Near the motor, a ball screw needs a bearing that stands on top of its beam. Take the beam's top face, centre line and motor end as datum.

The axis is 23 mm up. The bearing is 22 mm outside and 7 wide, and its carriage-side face lies at 44.3. Behind it goes a shim ring 16 × 22, nominally 0.3 thick, which we change at assembly, so the bearing must go in from the carriage's side. It pushes toward the motor with up to 700 N. A 20 mm coupling turns on the same axis and ends at 30.5, its screw tips sweeping a 24.2 mm circle; a guide rail begins at 49. The screw's shaft, 8 mm, passes through.

The beam is 40 wide. It offers two M4 threads at ±10, 30 from the motor end, and two 3.03 mm reamed holes at ±16, 40 from it. A channel 24 mm wide runs along the middle of its top; the foot bridges it, and the M4 threads start in it, 2.5 mm below the top face. The M4 screws hold 2.5 kN each. Indoor machine, 900 a year.

A wall 8 mm thick, from 36 to 44, holds a 7 mm deep seat with a 1 mm lip behind it. The lip's 16 mm hole matches the shim's bore, so the whole ring is backed.

The beam's threads lie on the motor's side, so a foot runs 12 mm that way. It is 8 mm thick, which leaves 5 mm under the coupling and almost 3 mm under its screw tips. A 700 N push tips the part about the foot's end, 6 mm beyond the screws: 700 × 23 / (2 × 6) = 1.3 kN each, about half of what they hold. The dowels sit under the wall and take the thrust in shear.

I mill it from 6061 bar. Sole, sides and seat come from one set-up, because the axis height depends on them. Screw heads sink 4.4 mm into the foot. Black anodised, with the seat masked.

The model, in build123d:

```python
"""Bearing support. The wall runs from z = 0 to PLATE_T; the foot and the bearing's lip are on the motor's side.

y = 0 is the beam's underside, 20 mm below its top face; z = 0 lies 36 mm from its motor end, and z runs away from the motor.
"""

from build123d import *

CLEAR = {2.5: 2.9, 3: 3.4, 4: 4.5}
CBORE = {2.5: 5, 3: 6, 4: 8}
CBORE_DEPTH = 4.4
DOWEL_DEPTH = 4
DOWEL_SEAT_D = 2.98
EDGE = 0.3  # broken edges and lead-ins
WIDTH = 40
PLATE_T = 8
AXIS_H = 43
BEAM_H = 20
SLOT_X = 10
PLATE_R = 3
SUPPORT_H = 57
FOOT_L = 12
SUPPORT_DOWELS = [(s * 16, PLATE_T / 2) for s in (-1, 1)]  # under the wall; they take the thrust
LIP_T = 1
SUPPORT_LIP_D = 16
BEARING_D = 22
BEARING_SEAT_D = BEARING_D + 0.01


def top(y):
    """The plane at height y that faces +Y; plan() gives points on it."""
    return Plane(origin=(0, y, 0), x_dir=(1, 0, 0), z_dir=(0, 1, 0))


def plan(points):
    return [(x, -z) for x, z in points]


def rims(part, d):
    """The round edges of diameter d."""
    return part.edges().filter_by(GeomType.CIRCLE).filter_by(lambda e: abs(2 * e.radius - d) < 1e-6)


def plate_outline(width, bottom, height):
    """A cross plate, rounded at its two upper corners."""
    with BuildSketch() as outline:
        with Locations((0, bottom)):
            Rectangle(width, height - bottom, align=(Align.CENTER, Align.MIN))
        fillet(outline.vertices().group_by(Axis.Y)[-1], PLATE_R)
    return outline.sketch


with BuildPart() as support:
    extrude(plate_outline(WIDTH, BEAM_H, SUPPORT_H), PLATE_T)
    with Locations((0, BEAM_H, 0)):
        Box(WIDTH, PLATE_T, FOOT_L, align=(Align.CENTER, Align.MIN, Align.MAX))
    with Locations((0, AXIS_H, PLATE_T)):
        CounterBoreHole(SUPPORT_LIP_D / 2, BEARING_SEAT_D / 2, PLATE_T - LIP_T)
    chamfer(rims(support, BEARING_SEAT_D).sort_by(Axis.Z)[-1], EDGE)
    chamfer(rims(support, SUPPORT_LIP_D).sort_by(Axis.Z)[0], EDGE)
    with Locations(top(BEAM_H + PLATE_T)), Locations(*[(s * SLOT_X, FOOT_L / 2) for s in (-1, 1)]):
        CounterBoreHole(CLEAR[4] / 2, CBORE[4] / 2, CBORE_DEPTH)
    with Locations(top(BEAM_H)), Locations(*plan(SUPPORT_DOWELS)):
        Hole(DOWEL_SEAT_D / 2, DOWEL_DEPTH)

result = support.part
```
